Two thousand a year are needed of the ring that keeps a toothed belt from running off the side of its return pulley, two to a pulley. It slips over a spigot 21.4 mm in diameter that stands 1.2 mm proud of the belt track, and the spigot's rim is then spread outward at 45° to 22.4 mm to hold it. Measured from the pulley's axis, the belt's back runs at 13.6 mm and the housing leaves room out to 14 mm once the belt is fully tensioned. The belt only brushes the ring, at up to 1,500 rpm, in dry air with carton dust.

The ring has to reach the belt's back without touching the housing. An outside diameter of 27.4 mm puts its edge at 13.7 mm from the axis, just over the belt, with 0.3 mm left to the housing.

It is as thick as the spigot is long, 1.2 mm. The bore is 0.06 mm larger than the spigot, so the ring drops on by hand. A 90° countersink on the outer side, opening to 22.4 mm, receives the spread rim, which then ends flush and takes no width.

Side forces from the belt are small, so aluminium is enough. The ring is turned, bored, countersunk and parted off the bar in one holding, which keeps the countersink true to the bore.

The model, in FreeCAD:

```python
"""Idler flange."""

import FreeCAD as App
import Part
from FreeCAD import Vector

IDLER_SPIGOT, IDLER_FLANGE_T, IDLER_PLAY, IDLER_FLARE = 21.4, 1.2, 0.06, 0.5  # the flanges slip on, and the spigots' ends are flared over them
FLANGE_D = 27.4

flange = Part.makeCylinder(FLANGE_D / 2, IDLER_FLANGE_T)
flange = flange.cut(Part.makeCylinder((IDLER_SPIGOT + IDLER_PLAY) / 2, IDLER_FLANGE_T))

# 90 degree countersink: the cone is as deep as its radius
sink_r = IDLER_SPIGOT / 2 + IDLER_FLARE
flange = flange.cut(Part.makeCone(0, sink_r, sink_r, Vector(0, 0, IDLER_FLANGE_T - sink_r)))

result = flange.removeSplitter()
Part.show(result)
```
